Below a compressed air filter's bowl, this housing leads water from a valve to a soft tube of 6 mm bore and holds the button that opens the valve. From the underside of the bowl's boss, a 16.3 mm hole runs up 7 mm to a valve seat whose M12 × 1 shank, 12 mm long, draws the housing up with 1 N·m; the guard's floor, from −7 to −3.7, has a 19.1 mm hole and 23.6 × 3.6 mm keyways, and the valve's 2 mm stem, with a 4 mm clip reaching −6.9, ends at −11.5. The button crosses at −14.9 with a 10.8 mm collar and a 5.8 mm tail 5.3 mm past the stem's axis, moves 2.7 mm further under 30 N against a 3.2 mm spring, and is kept in by a 12 mm acetal gland, 4.2 mm long, starting 5.1 mm from the axis; 30,000 yearly.

Acetal resists water and welds to the acetal gland. A 16 mm spigot passes the bowl and ends level with its floor, so the seat's flange stops on it. Inside is the M12 thread. Two keys in the guard's floor resist the tightening torque and aim the button.

The block is 19 × 15 mm, which leaves 1.8 mm of wall beside the 11.4 mm button bore. The bore ends 8 mm past the axis, where it stops the button's tail, and four ribs carry the tail. At the open end the bore widens to 12 mm for the gland.

Between valve and button, a thin floor guides the stem through a 2.3 mm hole. Two slots beside it pass about 25 mm² of water. The outlet has a 7 mm barb on a 6 mm tail, with a 4 mm bore.

Slides form the outside and the button's bore, and the thread's core unscrews, once the pins that form the two slots have drawn straight back into it.

The part in CadQuery (millimetres):

```python
"""Drain body; heights from the tip of its barb, so the underside of the bowl's boss is at 28.5 (NECK_H)."""

from math import radians, tan
import cadquery as cq

PLAY = 0.3  # between moulded pieces
GATE_SINK = 0.5  # a gated face stands back so far, as room for the gate's vestige
DRAFT = 0.6
GUARD_H = 106.5
GUARD_FLOOR = 3.3
GUARD_FLOAT = 0.5
SHOULDER_H = 99.5
FLOOR_H = 7
BODY_L, BODY_W, BODY_H, BODY_R, BUTTON_H = 19, 15, 14.2, 2.5, 13.6
TAIL_D, BARB_D, BARB_H, TIP_D, OUTLET_D = 6, 7, 3.2, 5.3, 4  # for a tube of 6 mm bore
NECK_D, NECK_H, CHAMBER_D, CHAMBER_H = 18.5, 28.5, 10.8, 21
NECK_SPIGOT_D = 16  # passes through the bowl's boss
NECK_KEY_SPAN, NECK_KEY_W = 23, 3  # two keys in the guard's floor aim the button and keep the body from unscrewing
BORE_D, BORE_END, BORE_RIBS, BORE_RIB_L = 11.4, -8, 4, 5.5  # the ribs carry the button's tail
WATERWAY_L, WATERWAY_W, WATERWAY_SPAN = 5.5, 2.6, 6.8
GLAND_D = 12
GLAND_L = 4.2
GLAND_X = 5.1
WELD_L = 1
SEAT_ROOT_R = 0.8
SEAT_D, SEAT_PITCH, SEAT_THREAD = 12, 1, 12  # M12 x 1, ISO 261, tightened on the spigot's end to 1 Nm
GUIDE_T = 1.3
STEM_D = 2
WAIST_D = 5.8
BOWL_Z = NECK_H
GUARD_Z = BOWL_Z + SHOULDER_H - GUARD_H
SEAT_Z = BOWL_Z + FLOOR_H


def lean(length, angle=DRAFT):
    return length * tan(radians(angle))


def half_section(*corners):
    """An outline to revolve about Z; a corner is (r, z)."""
    return cq.Workplane("XZ").polyline(corners).close()


def drain_outside():
    under, top, keyed = BUTTON_H - BODY_H / 2, GUARD_Z - GUARD_FLOAT, GUARD_Z + GUARD_FLOOR
    neck_r, spigot_r = NECK_D / 2, NECK_SPIGOT_D / 2
    outside = (
        cq.Workplane("XZ")
        .moveTo(0, (under + top) / 2)
        .rect(BODY_L, top - under)
        .extrude(BODY_W / 2, taper=DRAFT)
        .faces("<Y").edges("<Z").fillet(BODY_R)
        .edges().filter(lambda edge: abs(edge.Center().x) > 1 and edge.Center().y < -1).fillet(0.4)
        .mirror("XZ", union=True)
    )
    tail = (
        cq.Workplane("XZ")
        .moveTo(0, 0)
        .lineTo(TIP_D / 2, 0)
        .lineTo(BARB_D / 2, BARB_H)
        .lineTo(TAIL_D / 2, BARB_H + 0.6)
        .lineTo(TAIL_D / 2, under + PLAY - 1)
        .tangentArcPoint((1, 1))
        .lineTo(BODY_W / 2 - BODY_R, under + PLAY)
        .lineTo(0, BUTTON_H)
        .close()
        .revolve(360, (0, 0), (0, 1))
    )
    # neck, spigot and keys; the left key is shorter, for the gate on its end
    neck = half_section(
        (0, top - PLAY), (neck_r, top - PLAY), (neck_r, NECK_H), (spigot_r, NECK_H),
        (spigot_r - lean(FLOOR_H), SEAT_Z), (0, SEAT_Z),
    ).revolve(360, (0, 0), (0, 1))
    keys = (
        cq.Workplane("XY", origin=(GATE_SINK / 2, 0, top))
        .rect(NECK_KEY_SPAN - GATE_SINK, NECK_KEY_W)
        .extrude(keyed - top)
        .edges("|Z").fillet(0.5)
    )
    return outside.union(tail).union(neck).union(keys)


NECK_THREAD_END = SEAT_Z - SEAT_THREAD - 1.5 * SEAT_PITCH


def button_bore():
    bore_r, seat_r = BORE_D / 2, GLAND_D / 2
    bore = half_section(
        (0, BORE_END), (bore_r - lean(GLAND_X - BORE_END), BORE_END), (bore_r, GLAND_X),
        (seat_r - lean(GLAND_L - WELD_L), GLAND_X), (seat_r, GLAND_X + GLAND_L - WELD_L),
        (seat_r, BODY_L / 2), (0, BODY_L / 2),
    ).revolve(360, (0, 0), (0, 1))
    ribs = (
        cq.Workplane("XY", origin=(0, 0, BORE_END))
        .polarArray(WAIST_D / 2 + PLAY / 4, 0, 360, BORE_RIBS)
        .rect(bore_r, GUIDE_T, centered=(False, True))
        .extrude(BORE_RIB_L, taper=DRAFT)
    )
    return bore.cut(ribs).rotate((0, 0, 0), (0, 1, 0), 90).translate((0, 0, BUTTON_H))


body = (
    drain_outside()
    .copyWorkplane(cq.Workplane("XY", origin=(0, 0, SEAT_Z)))
    .pushPoints([(0, 0)])
    .cskHole(SEAT_D, SEAT_D + 2 * SEAT_ROOT_R, 90, depth=SEAT_Z - NECK_THREAD_END)
    .pushPoints([(0, 0)])
    .hole(CHAMBER_D, SEAT_Z - CHAMBER_H)
)

# guide for the poppet's stem, with a waterway on each side
guide = (
    cq.Workplane("XY", origin=(0, 0, CHAMBER_H))
    .workplane(invert=True)
    .circle((STEM_D + PLAY) / 2)
    .extrude(CHAMBER_H - BUTTON_H, taper=DRAFT)
)
waterways = (
    cq.Workplane("XY", origin=(0, 0, CHAMBER_H))
    .workplane(invert=True)
    .pushPoints([(0, -WATERWAY_SPAN / 2), (0, WATERWAY_SPAN / 2)])
    .slot2D(WATERWAY_L, WATERWAY_W)
    .extrude(CHAMBER_H - BUTTON_H, taper=DRAFT)
)
outlet = cq.Workplane("XY").circle(OUTLET_D / 2).extrude(BUTTON_H, taper=DRAFT)

result = body.cut(guide).cut(waterways).cut(outlet).cut(button_bore())
```
